Users close our steriliser's lid by turning a wheel with both hands. The last of the travel takes 9 N m, and no hand may need more than 60 N; the wheel must survive 15 N m. It is built round a steel hub, 28 mm in diameter and 26 high, which is keyed to the spindle. The hub's lower face is the datum. On top of the hub lie an 18 mm washer and a screw head that ends at 33 mm; a round cap, 25.8 mm wide and 2 thick, should hide them. The lid's cover has a flat top, 132 × 76 mm, 5 mm below the datum, and slopes away from there. Fingers must close round the rim without touching it. The console begins about 160 mm from the axis, and knuckles have to pass it. Surfaces are wiped with ethanol. Only small, simple tooling is possible at 600 a year.

At 200 mm across, with hands on the middle of the rim, closing takes 9000 / (2 × 93) = 48 N from each. About 60 mm remain for knuckles in front of the console.

The wheel is bakelite, compression moulded round the steel hub: it is stiff and ethanol does not harm it. The web rises from the hub to the rim, whose underside is 29 mm above the datum. With the cover sloping away, fingers have over 40 mm below it. The rim is 13.5 mm thick and 30 high, rounded above and below.

Two windows leave two broad spokes, 48 mm wide at the hub and wider at the rim, because bakelite is brittle. At 15 N m each bears about 7500 / 4200 = 2 MPa.

The joint with the hub is not yet sound, for the hub is still drawn smooth and round. Its designer is asked for a diamond knurl of 1 mm pitch over the hub's whole outside, 28 mm across the crests, and no wheel may be moulded before the hub has it. Bakelite does not bond to steel: on a smooth round hub, 15 N m would leave 15000 / 14 = 1070 N at the surface to shrinkage alone, and the wheel could slip or pull off. Moulded into the knurl, it can neither turn nor lift, and the 1070 N spread over π × 28 × 26 = 2290 mm² shears the bakelite at only 0.47 MPa.

The mould parts at 33 mm. Rim and windows are drafted both ways from there, so two halves suffice. Above the hub a 22 mm pocket clears washer and screw, and a shallow 26 mm recess takes the cap flush.

CAD program (CadQuery, mm):

```python
"""Handwheel."""

import cadquery as cq

WHEEL_R = 100
RIM_W = 13.5
WHEEL_H = 59
WHEEL_PARTING = 33
INSERT_D = 28  # across the crests of the hub's knurl, which the bakelite fills; drawn plain
INSERT_H = 26
POCKET_R = 11
CAP_Z = 35
SPOKE = [(24, 38), (70, 90), (120, 90)]

inner = WHEEL_R - RIM_W

# hub and dished web
web = (
    cq.Workplane("XZ")
    .polyline([
        (INSERT_D / 2, 0), (20, 0), (25, 23), (inner + 4, WHEEL_PARTING - 1), (inner + 4, 42),
        (26, WHEEL_PARTING + 1), (24, CAP_Z + 2), (13, CAP_Z + 2), (13, CAP_Z),
        (POCKET_R + 0.3, CAP_Z), (POCKET_R, INSERT_H), (INSERT_D / 2, INSERT_H),
    ])
    .close()
    .revolve(360, (0, 0, 0), (0, 1, 0))
)

# the windows between the two spokes open away from the parting
window = (
    cq.Sketch()
    .polygon([(x, -y) for x, y in SPOKE] + SPOKE[::-1] + [(SPOKE[0][0], -SPOKE[0][1])])
    .vertices("<X")
    .fillet(10)
)
windows = (
    cq.Workplane("XY", origin=(0, 0, WHEEL_PARTING))
    .placeSketch(window)
    .extrude(30, taper=-3)
    .mirror("YZ", (0, 0, 0), union=True)
)
web = web.cut(windows).cut(windows.mirror("XY", (0, 0, WHEEL_PARTING)))

# rim
rim_profile = (
    cq.Sketch()
    .polygon([
        (inner + 0.3, WHEEL_PARTING - 4), (WHEEL_R - 0.3, WHEEL_PARTING - 4),
        (WHEEL_R, WHEEL_PARTING), (WHEEL_R - 1.5, WHEEL_H), (inner + 1, WHEEL_H),
        (inner, WHEEL_PARTING), (inner + 0.3, WHEEL_PARTING - 4),
    ])
    .vertices(">Y")
    .fillet(5)
    .reset()
    .vertices("<Y")
    .fillet(3)
    .reset()
)
rim = cq.Workplane("XZ").placeSketch(rim_profile).revolve(360, (0, 0, 0), (0, 1, 0))

result = web.union(rim)
```
